Fire hoses snap into our robot's stainless inlet collars, and three of these catches hold each hose. Six go into a robot, so 360 a year.

Datum: the collar's axis, and z from its inner end toward the mouth.

- The hose's spigot is 89 in diameter and runs in an 89.2 bore. Its shoulder must be caught at z = 34.2. Pushing the hose in has to open the catch without any other action.
- The catch slides radially in a window through the collar's wall, which is 108 outside up to z = 43.3 and 98 from there to the mouth. You set the window's size.
- A garter spring of 4 mm cord pulls all three inward. It lies at z = 38.5, on a radius of 52.
- A release ring lies at z = 44.5 to 50.5. It pushes on a round face of 5 mm radius, centred 57.3 from the axis, and moves it out by 4.3.

At 12 bar the hose pushes out with 7.5 kN. Dirty water, grit, little grease.

Each catch holds 2.5 kN and must still slide after months in dirty water. Phosphor bronze slides on stainless without seizing. With a bevel, a spring groove and a lug on one small body, investment casting at 360 a year saves most of the milling; tumbling finishes it.

The body is 30 wide and 10 deep, with corners of 3.2. The window leaves it 0.3 mm of play all round, so it is 30.6 by 10.6, with corners of 3.5. Its nose stands at a radius of 40.5, so it overlaps the 44.5 spigot by 4 mm in the middle. Over the 23.6 mm of flat face that makes about 80 mm², or some 30 MPa. Where the body enters the collar's wall, the bevel leaves about 190 mm² of it, so the shear is 2,500 / 190 = 13 MPa.

Toward the mouth the nose is bevelled by 4.3 mm over 6 mm, so the spigot pushes it aside. The catching face is square, so pull can't open it.

Drawn out by 4.3, the nose stands at 44.8 and clears the spigot by 0.3 mm.

CAD program (build123d, mm):

```python
"""Hose pawl. On the collar's +x side. The spigot pushes it aside by the bevel, and its flat back face holds the spigot's shoulder."""

from build123d import *

COLLAR_D = 108
PAWL_W = 30
PAWL_Z = (34.2, 44.2)
PAWL_ROUND = 3.2
PAWL_NOSE, PAWL_BACK, PAWL_LIFT, LUG_R, LUG_D = 40.5, 58.5, 4.3, 57.3, 10
GARTER_R = 52
GARTER_CORD = 4
GARTER_Z = 38.5
RING_Z = 44.5
RING_T = 6


def level(z):
    return Plane.XY.offset(z)


def outline(points, radius=0.0, plane=Plane.XY):
    """A sketch of one polygon, its corners rounded."""
    area = sum(a[0] * b[1] - a[1] * b[0] for a, b in zip(points, [*points[1:], points[0]]))
    with BuildSketch(plane) as sketch:
        Polygon(*(points if area > 0 else points[::-1]), align=None)
        if radius:
            fillet(sketch.vertices(), radius)
    return sketch.sketch


def oblong(x0, x1, y0, y1, radius=0.0, plane=Plane.XY):
    return outline([(x0, y0), (x1, y0), (x1, y1), (x0, y1)], radius, plane)


def pawl_section(play=0.0):
    """A sketch of a pawl, or with play of its window, seen from outside along x."""
    return oblong(-PAWL_W / 2 - play, PAWL_W / 2 + play, PAWL_Z[0] - play, PAWL_Z[1] + play, PAWL_ROUND + play, Plane.YZ)


low, high = PAWL_Z
with BuildPart() as pawl:
    extrude(pawl_section(), PAWL_BACK)
    extrude(outline([(0, low), (PAWL_NOSE, low), (PAWL_NOSE, low + 2), (PAWL_NOSE + PAWL_LIFT, low + 8), (PAWL_NOSE + PAWL_LIFT, high), (0, high)], plane=Plane.XZ), PAWL_W, both=True, mode=Mode.SUBTRACT)
    with BuildSketch(level(high)):
        with Locations((LUG_R, 0)):
            Circle(LUG_D / 2)
        add(oblong(PAWL_BACK, PAWL_BACK + LUG_D, -LUG_D, LUG_D), mode=Mode.SUBTRACT)
    extrude(amount=RING_Z + RING_T - high)
    revolve(oblong(GARTER_R, COLLAR_D, GARTER_Z - GARTER_CORD / 2 - 0.2, GARTER_Z + GARTER_CORD / 2 + 0.2, 1, Plane.XZ), Axis.Z, mode=Mode.SUBTRACT)

result = pawl.part
```
